We need a support for the inner face of a track gearbox; 800 a year. The outer face is already bolted to the frame's side plate. The sprocket hangs outside that plate, so the track's pull tries to tip the gearbox.

Datum: the output axis, y rearward, z up. The gearbox face has four M8 threads on a radius of 42.5, the first at 65 degrees from y towards z. A rotating cap of 34 mm sticks out on the axis, through your plane.

Behind is a welded frame tube: front face at y 98, underside at z -23, top at z 17, rear face at y 158. A box floor lies on the tube and starts at y 81. A 4 mm rib from the side plate meets you at y 0, from z -100 to -62.

Load in your plane: 1,120 N in any direction, plus 110 N m about the axis. Outdoors, with mud and salt.

All the load lies in one plane, so a flat plate carries it: 4 mm S355, laser cut with no folds, welded to the tube and powder coated.

A notch in the plate fits round the tube's lower front corner. That gives two weld lines, 36 mm up the front face and 54 mm along the underside. The plate stops at z 13, 4 below the box floor.

At the tube's front face the plate is about 80 high. The moment there is 1,120 N × 98 mm + 110 N m = 220 N m. Over 4 × 80²/6 = 4,270 mm³ that is 52 MPa. The worst section is just behind that face, where the notch leaves 44 of plate under the tube. Its middle is 108 mm from the axis, so the whole moment there is at most 1,120 N × 108 mm + 110 N m = 231 N m. If it took all of that, 231 N m over 4 × 44²/6 = 1,290 mm³ would be 179 MPa, about half of the steel's 355 MPa yield.

The 44 mm centre hole clears the rotating cap by 5 all round. Four 9 mm holes take the M8 bolts with room for welding error. The lower edge runs down to z -104, so the rib has plate behind its whole height. Away from the tube, the two inward corners are rounded, which keeps stress down; the outward ones are rounded for the powder coat, which thins on sharp corners.

CAD program (CadQuery, mm):

```python
"""Reducer stay. Holds the reducer's inner face to the rear tube, against the pull of the track on the overhung sprocket.

Drawn at its y and z in the machine: the output axis, the brief's datum, lies at y 227, z 276.
"""

import math
import cadquery as cq

CLEAR = {3: 3.4, 4: 4.5, 5: 5.5, 6: 6.6, 8: 9, 10: 11, 12: 12.5, 20: 20.5}  # holes for screws
PLATE = 4
TUBE_W, TUBE_H, TUBE_WALL, TUBE_Y = 60, 40, 2, 355  # rear cross tube
STAY_LOW = 172
STAY_BORE = 44
SPROCKET = (227, 276)
REDUCER_R = 56
REDUCER_BOLT_R = 42.5
REDUCER_TILT = 20


def reach(start, length, angle):
    """The point at that length from start; the angle is counted from the first axis toward the second."""
    return (start[0] + length * math.cos(math.radians(angle)), start[1] + length * math.sin(math.radians(angle)))


BOX_Z = 293


def outline(plane, points):
    """Draws a polygon on the plane; a third number rounds that corner."""
    sketch = cq.Workplane(plane)
    for i, here in enumerate(points):
        before, after = points[i - 1], points[(i + 1) % len(points)]
        p = cq.Vector(*here[:2])
        a, b = (cq.Vector(*before[:2]) - p).normalized(), (cq.Vector(*after[:2]) - p).normalized()
        radius = here[2] if len(here) == 3 else 0
        half = a.getAngle(b) / 2
        back = radius / math.tan(half)
        start, end = p + a * back, p + b * back
        sketch = sketch.lineTo(start.x, start.y) if i else sketch.moveTo(start.x, start.y)
        if radius:
            middle = p + (a + b).normalized() * (radius / math.sin(half) - radius)
            sketch = sketch.threePointArc((middle.x, middle.y), (end.x, end.y))
    return sketch.close()


def ring_of(radius, count, first=0, about=(0, 0)):
    return [reach(about, radius, first + k * 360 / count) for k in range(count)]


REDUCER_BOLTS = ring_of(REDUCER_BOLT_R, 4, 45 + REDUCER_TILT, SPROCKET)

(y, z), front, low, r = SPROCKET, TUBE_Y - TUBE_W / 2, BOX_Z - TUBE_H, REDUCER_R - 2
rear, top = TUBE_Y + TUBE_W / 2 - 6, BOX_Z - 2 * TUBE_WALL
stay = (
    outline("YZ", [(y - r, z + r, 36), (y - r, z - 16, 12), (y - 33, z - 38, 12), (y - 24, STAY_LOW, 10), (y + 35, STAY_LOW, 20), (rear, low - 12, 4), (rear, low), (front, low),
                   (front, top), (y + 68, top, 6), (y + 38, z + r, 20)])
    .pushPoints([SPROCKET])
    .circle(STAY_BORE / 2)
    .pushPoints(REDUCER_BOLTS)
    .circle(CLEAR[8] / 2)
    .extrude(PLATE)
)

result = stay
```
